A coloured crest for the top of a toy robot's carrying handle.

- Seat: a flat-bottomed oval pocket, 22.8 × 18.2 mm, in the crown of the arched handle. The arch's top is 1.6 mm above the pocket's floor, but the arch falls away to all sides, and the pocket's wall is only 0.6 mm high at the oval's ends and 0.45 mm at its sides.
- Two through holes of 2.5 mm, 4.5 mm to each side of the pocket's centre on its long axis. The floor is 1.2 mm thick, with free space below.
- The handle is ABS.
- Children from three carry the toy by this handle and will pick at the crest. It must not come off, and it must be smooth to the palm.
- 100,000 pieces a year, for indoor use.

To give small fingers little edge, the cap fills the pocket with 0.1 mm of room and is to rise from it as a smooth mound. It measures 22.6 × 18 mm and is 5.2 mm high, of which 3.6 show above the arch. Its upright flank is only 0.4 mm high, so that the mound begins inside the pocket, whose wall is 0.45 mm at its lowest. A flank of 0.9 mm would stand 0.3 to 0.45 mm out of the pocket, an edge that a fingernail can catch.

It is injection moulded in ABS, coloured through, so there is no paint to wear off under the hand. ABS also cements well to the ABS handle. The mound is hollow with a wall of 1.4 mm at the crown and the foot, and 1 mm at the shoulder between them, since a solid one would sink as it cools.

Two 2.4 mm pegs grow from the underside of the crown and reach 2.4 mm below the seat, right through the floor. They have lead-ins, set the cap straight and add area for the cement. Solid pegs, 2.4 mm thick on a wall of 1.4 mm, would each leave a sink mark on the crown. So each has a 1 mm bore from its tip up to the crown's underside, which leaves it a wall of about 0.7 mm. Draft of 0.5° frees them from the mould and narrows them to 2.3 mm towards the tip. The hold against prising still has to be tested.

The part in CadQuery (millimetres):

```python
"""Handle cap. The origin lies 62.3 mm under the middle of the pocket's floor; Z is up, and X runs along the oval's long axis."""

import math
import cadquery as cq

Z = cq.Vector(0, 0, 1)
SIDES = (1, -1)  # the robot's left and right, along X
LEAD_IN = 0.4  # on pegs, bores and slots that are put together blind
KNOB_A, KNOB_B, KNOB_SEAT, KNOB_TOP = 11.3, 9, 62.3, 67.5
KNOB_FLANK = 0.4  # it ends inside the pocket, whose wall is 0.45 high at its lowest
KNOB_PEG_X, KNOB_PEG_D, KNOB_PEG_BORE = 4.5, 2.4, 1


def tan(degrees):
    return math.tan(math.radians(degrees))


def post(at, way, d, length, draft):
    """A round bar from this point, where it is d across; it narrows by the draft, and a negative one widens it."""
    return cq.Solid.makeCone(d / 2, d / 2 - length * tan(draft), length, cq.Vector(at), way)


def peg(at, way, d, length, draft):
    """A post with a lead-in on its tip."""
    shank = length - LEAD_IN
    tip = post(cq.Vector(at) + way * shank, way, d - 2 * shank * tan(draft), LEAD_IN, 40)
    return post(at, way, d, shank, draft).fuse(tip)


def stretched(solid, x=1, y=1, z=1):
    return solid.transformGeometry(cq.Matrix([[x, 0, 0, 0], [0, y, 0, 0], [0, 0, z, 0]]))


def mound(inset):
    r, high = KNOB_A - inset, KNOB_TOP - inset
    edge, rise = r - 0.05, high - KNOB_SEAT - KNOB_FLANK
    crown = (edge**2 + rise**2) / (2 * rise)  # the arc's radius; it is level at the top
    half = math.asin(edge / crown) / 2
    turned = (
        cq.Workplane("XZ")
        .moveTo(0, high)
        .lineTo(0, KNOB_SEAT)
        .lineTo(r, KNOB_SEAT)
        .lineTo(edge, KNOB_SEAT + KNOB_FLANK)
        .threePointArc((crown * math.sin(half), high - crown * (1 - math.cos(half))), (0, high))
        .close()
        .revolve(360, (0, 0, 0), (0, 1, 0))
    )
    return stretched(turned.solids().val(), y=(KNOB_B - inset) / r)


cap = cq.Workplane(obj=mound(0)).cut(cq.Workplane(obj=mound(1.4)))
# Two pegs, cemented into the arch
for s in SIDES:
    cap = cap.union(cq.Workplane(obj=peg((s * KNOB_PEG_X, 0, KNOB_SEAT + 3.6), -Z, KNOB_PEG_D, 6, 0.5)))
# Bores from their tips up to the crown's underside keep the crown from sinking
for s in SIDES:
    cap = cap.cut(cq.Workplane(obj=post((s * KNOB_PEG_X, 0, KNOB_SEAT - 2.4), Z, KNOB_PEG_BORE, 5.5, 0.5)))

result = cap
```
